A small robot watches the floor ahead with distance sensors, each a 30 × 12 mm board, 2 mm thick, with two 3.4 mm holes 24 mm apart. The holder hangs each one under a flat plastic ledge 2.5 mm thick, looking outward and 30° down, with the middle of the board's back 7.5 mm below the ledge. With the point on the ledge's underside straight above that middle as datum, two 3.4 mm holes in the ledge lie 7 mm inward and 5 mm to each side. Both joints use 2.9 × 9.5 mm screws for plastics. The load is only the board's few grams, indoors, and 300 holders are needed a year.

All that matters here is the 30° angle, so the holder is a solid wedge: a flat top against the ledge and a sloping face for the sensor. At 300 a year and with almost no load, I print it in ABS, and the screws cut their own threads.

It is 32 mm wide, 1 mm beyond the board on each side, and 15 mm high, which puts the middle of the face at the required 7.5 mm. Printed standing on its top, it narrows as it rises and needs no support, and the face that sets the angle to the ledge is the one on the print bed.

All four pilot holes are 2.3 mm across and 9 mm deep. The screws reach 7 mm in through the ledge and 7.5 mm through the board, so none touches the bottom. The two pairs lie 5 and 12 mm off the middle, so they pass each other inside the wedge.

The model, in build123d:

```python
"""Floor sensor holder. A wedge under the ledge. Its origin lies on its top, over the middle of the sensor's seat."""

import math
from build123d import *

TAPPING_PILOT = (2.3, 9)
FLOOR_TILT = 30
FLOOR_PITCH = 24
HOLDER, HOLDER_SCREWS = (14, 32, 15), ((-7, 5), (-7, -5))


def tan(degrees):
    return math.tan(math.radians(degrees))


def outline(points, plane=Plane.XZ, radii=None):
    """A closed outline; radii rounds the corners that it numbers."""
    with BuildSketch(plane) as sketch:
        Polygon(*points, align=None)
        for k, r in (radii or {}).items():
            fillet(sketch.vertices().sort_by_distance((*points[k], 0))[0], r)
    return sketch.sketch


class Bore(BasePartObject):
    """A flat-bottomed hole running down from each location."""

    def __init__(self, d, depth):
        super().__init__(Solid.make_cylinder(d / 2, depth, Plane.XY.offset(-depth)), mode=Mode.SUBTRACT)


HOLDER_FACE = Pos(0, 0, -HOLDER[2] / 2) * Rot(0, 90 + FLOOR_TILT, 0)
FLOOR_FIXINGS = [(0, way * FLOOR_PITCH / 2) for way in (1, -1)]

back, width, height = HOLDER
lean = height / 2 * tan(FLOOR_TILT)
with BuildPart() as holder:
    extrude(outline([(-back, 0), (-back, -height), (-lean, -height), (lean, 0)]), width / 2, both=True)
    with Locations(*HOLDER_SCREWS, *[HOLDER_FACE * Pos(x, y) for x, y in FLOOR_FIXINGS]):
        Bore(*TAPPING_PILOT)

result = holder.part
```
